- Closes the recess in the middle of a mobile robot's side, between two plastic corner covers. Datum: x outward from the robot's middle, y from mid-length, z above the floor.
- The corner covers end at y ±116, where they meet this part's face at about x 374. From there they slope outward to x 400 at y ±147.
- Below is a steel shelf, top at z 163, edge at x 390. It has slots for M5 screws from below at x 371, y ±60.
- The deck's edge is at x 356, top at z 295. Pallets lie at z 301.
- No screws may show. The panel must come off without removing the deck.
- A hand may lean on the top edge with 20 N.
- 240 a year.

Straight edges all round make this a job for the press brake: 2 mm 5052, laser-cut, bent and powder-coated, with no mould to pay for.

From the shelf upward, a foot flange carries two 6.4 mm holes for M5 clinch nuts, so the screws come from below and stay hidden. The sheet then flares out to the shelf's edge, runs in and up to x 373 at z 192, and stands upright to z 296. A top flange 16 mm wide turns in and stops 1 mm from the deck.

The panel is 231 mm long and leaves 0.5 mm at each cover. Because the covers slope away there, the flare would leave a gap at its foot; a small wing, 12 mm long, covers it at each end down to about 8 mm above the shelf. The slot below the wing stays open, just where the gap is widest, and a fingertip gets in; so the recess isn't closed there. Each wing must reach down to 3 mm above the shelf and grow to 17 mm long at its lower edge, with a 1 mm slit between its lower part and the foot's bend.

Only the foot is held. At 20 N on the top edge, sheet and foot would give about 2 mm, so the panel touches the deck. I accept that to keep the panel free of visible screws.

CAD program (FreeCAD, mm):

```python
"""Side panel."""

import math

import FreeCAD as App
import Part
from FreeCAD import Vector

ENDS = (-1, 1)  # front, rear
CLINCH = {4: 5.4, 5: 6.4}
SEAM = 0.5
HOOD_TOP = 296
SIDE_RECESS_IN = 116
SIDE_PANEL_X = 373
FLARE_Z = 192
FLARE_RUN = 21
PANEL_SCREW = (371, 60)
DECK_X = 356
SHELF_T = 2
UPPER_SHELF_Z = 161
SHELF_TOP = UPPER_SHELF_Z + SHELF_T


def outline(points, radii):
    """Closed face through the points, each corner rounded to its radius (0 leaves it sharp)."""
    starts, ends, arcs = [], [], []
    for i, (p, r) in enumerate(zip(points, radii)):
        if r == 0:
            starts.append(p)
            ends.append(p)
            arcs.append(None)
            continue
        back = (points[i - 1] - p).normalize()
        ahead = (points[(i + 1) % len(points)] - p).normalize()
        half_angle = back.getAngle(ahead) / 2
        setback = r / math.tan(half_angle)
        middle = p + (back + ahead).normalize() * (r / math.sin(half_angle) - r)
        starts.append(p + back * setback)
        ends.append(p + ahead * setback)
        arcs.append(Part.Arc(starts[-1], middle, ends[-1]).toShape())
    edges = []
    for i, arc in enumerate(arcs):
        if arc:
            edges.append(arc)
        edges.append(Part.LineSegment(ends[i], starts[(i + 1) % len(points)]).toShape())
    return Part.Face(Part.Wire(edges))


def folded(path, thickness, length):
    """Bent sheet, its inner radius one thickness. The metal lies to the left of the path; it is centred on the XZ plane."""
    normal = Vector(0, -1, 0)
    points = [Vector(x, -length / 2, z) for x, z in path]
    ways = [(b - a).normalize() for a, b in zip(points, points[1:])]
    lefts = [normal.cross(w) for w in ways]
    inner = [p + (a + b) * (thickness / (1 + a.dot(b))) for p, a, b in zip(points, [lefts[0], *lefts], [*lefts, lefts[-1]])]
    point_radii, inner_radii = [0] * len(points), [0] * len(points)
    for k in range(1, len(points) - 1):
        left_turn = ways[k - 1].cross(ways[k]).dot(normal) > 0
        point_radii[k] = 2 * thickness if left_turn else thickness
        inner_radii[k] = thickness if left_turn else 2 * thickness
    section = outline(points + inner[::-1], point_radii + inner_radii[::-1])
    return section.extrude(Vector(0, length, 0))


half = SIDE_RECESS_IN - SEAM
path = [(PANEL_SCREW[0] - 10, SHELF_TOP), (SIDE_PANEL_X + FLARE_RUN, SHELF_TOP), (SIDE_PANEL_X, FLARE_Z), (SIDE_PANEL_X, HOOD_TOP), (DECK_X + 1, HOOD_TOP)]
panel = folded(path, SHELF_T, 2 * half)

# wings narrow the flare's gap to the corner covers
flare_top = Vector(SIDE_PANEL_X, 0, FLARE_Z)
flare_up = Vector(-FLARE_RUN, 0, FLARE_Z - SHELF_TOP).normalize()
flare_out = Vector(FLARE_Z - SHELF_TOP, 0, FLARE_RUN).normalize()
wings = []
for e in ENDS:
    corners = [(e * half, -6), (e * (half + 12), -23), (e * (half + 12), -25), (e * half, -25)]
    points = [flare_top + Vector(0, y, 0) + flare_up * s for y, s in corners]
    wings.append(Part.Face(Part.makePolygon(points + points[:1])).extrude(flare_out * -SHELF_T))
panel = panel.multiFuse(wings).removeSplitter()

for e in ENDS:
    panel = panel.cut(Part.makeCylinder(CLINCH[5] / 2, SHELF_T, Vector(PANEL_SCREW[0], e * PANEL_SCREW[1], SHELF_TOP)))

result = panel
Part.show(result)
```
